Please design the fixed internal gear of a planetary stage. It is also the middle length of the gearbox's case, 35 mm between its neighbours' faces.

From the output-side face, z = 0:
- Three planets of 27 teeth, module 1.5, 20 degrees, run at 33.75 mm from the axis, from z = 7.15 to 27.15. Their teeth are thinned by 0.04 mm; we want 0.06 mm of backlash. Each pushes with 272 N at peak, 44 N m together.
- Both neighbours are 144 mm round, with a 113.99 mm spigot, 5.5 long. They centre the gear train.
- Each has an O-ring in its face at 118 mm.
- Eight M6 screws pass through on a 130 mm circle, the first at 22.5 degrees. On it, at 0 and 180 degrees, 5 mm dowels fix both faces' angle.

Grease inside, wash spray outside. The ring is slid over the planets. 400 a year.

The planets' pitch radius is 20.25 mm, so the ring's is 33.75 + 20.25 = 54 mm: 72 teeth. Each gap is cut 0.02 mm over its nominal width, which makes 0.06 mm with the planets' thinning.

I turn it from quenched and tempered 42CrMo4 tube, strong enough for these loads and soft enough to broach. Both 114 mm seats are turned in one chucking, since they line up the gear train. They are wider than the tooth roots at 111.75 mm, so a broach passes straight through. Each seat is 6 mm deep, half a millimetre more than its spigot, so the faces close first.

That leaves 23 mm of teeth for planets 20 mm wide. A 2 mm chamfer at both ends leads the planets in. Between tooth roots and screw holes stand 5.8 mm of steel. The end faces are plain at 118 mm, for the O-rings.

The model, in CadQuery:

```python
"""Ring gear."""

import math
import cadquery as cq

LIGHT_PRESS = 0.02  # the dowels' press fit, on the diameter
LEAD = 0.5  # lead-in chamfer
CLEAR = {3: 3.4, 4: 4.5, 5: 5.5, 6: 6.6, 8: 9}  # ISO 273 medium
DRUM_D = 144
RING_L = 35
SEAM = 0.6
DRUM_SCREWS = 8
DRUM_SIZE = 6
DRUM_CIRCLE = 130
MODULE = 1.5
PRESSURE_ANGLE = 20
RING_LEAD = 2
RING_BACKLASH = 0.02
SUN_TEETH = 18
PLANET_TEETH = 27
RING_TEETH = SUN_TEETH + 2 * PLANET_TEETH
RING_TIP_D = 105.4
DRUM_SPIGOT_D = 114
DRUM_SPIGOT_L = 5.5
DOWEL_D = 5


def polar(radius, angle):
    return radius * math.cos(math.radians(angle)), radius * math.sin(math.radians(angle))


def teeth(count, tip, root, thinner):
    """Involute teeth, the first on +x, as a closed run of (from, through, to) arcs."""
    pitch, angle = MODULE * count / 2, math.radians(PRESSURE_ANGLE)
    base = pitch * math.cos(angle)

    def half(radius):
        roll = math.acos(min(base / radius, 1))
        return math.degrees((math.pi * MODULE / 2 - thinner) / (2 * pitch) + math.tan(angle) - angle - math.tan(roll) + roll)

    foot = max(base, root + 0.25 * MODULE)
    flank = [(r, half(r)) for r in (foot + (tip - foot) * f for f in (0, 0.15, 0.4, 0.7, 1))]
    gap = 180 / count
    toe = min(half(foot) + math.degrees(0.25 * MODULE / root), 0.9 * gap)
    side = [(root, toe), (root + 0.3 * (foot - root), half(foot) + 0.3 * (toe - half(foot))), *flank]
    tooth = [*((r, -a) for r, a in side), (tip, 0), *side[::-1], (root, gap)]
    points = [polar(r, a + 2 * gap * k) for k in range(count) for r, a in tooth]
    return [(points[k], points[k + 1], points[(k + 2) % len(points)]) for k in range(0, len(points), 2)]


def toothed(arcs):
    outline = cq.Workplane("XY").moveTo(*arcs[0][0])
    for _, through, to in arcs:
        outline = outline.threePointArc(through, to)
    return outline.close()


def ring_gaps():
    """The ring's tooth gaps, the first on +x."""
    return teeth(RING_TEETH, MODULE * (RING_TEETH / 2 + 1.25), RING_TIP_D / 2 - 0.25 * MODULE, -RING_BACKLASH)


DRUM_MOUTH_L = DRUM_SPIGOT_L + 0.5
# (radius, z) from the bore, round the mouth, to the outside
RING_MOUTH = [
    (RING_TIP_D / 2, DRUM_MOUTH_L + RING_LEAD),
    (RING_TIP_D / 2 + RING_LEAD, DRUM_MOUTH_L),
    (DRUM_SPIGOT_D / 2, DRUM_MOUTH_L),
    (DRUM_SPIGOT_D / 2, LEAD),
    (DRUM_SPIGOT_D / 2 + LEAD, 0),
    (DRUM_D / 2 - SEAM, 0),
    (DRUM_D / 2, SEAM),
]

far_mouth = [(r, RING_L - z) for r, z in RING_MOUTH[::-1]]
blank = cq.Workplane("XZ").polyline([*RING_MOUTH, *far_mouth]).close().revolve(360, (0, 0, 0), (0, 1, 0))
gaps = toothed(ring_gaps()).extrude(RING_L).rotate((0, 0, 0), (0, 0, 1), 180 / RING_TEETH)
drum_holes = (
    cq.Workplane("XY")
    .polarArray(DRUM_CIRCLE / 2, 180 / DRUM_SCREWS, 360, DRUM_SCREWS)
    .circle(CLEAR[DRUM_SIZE] / 2)
    .extrude(RING_L)
)
dowel_holes = (
    cq.Workplane("XY")
    .polarArray(DRUM_CIRCLE / 2, 0, 360, 2)
    .circle((DOWEL_D - LIGHT_PRESS) / 2)
    .extrude(RING_L)
)

result = blank.cut(gaps).cut(drum_holes).cut(dowel_holes)
```
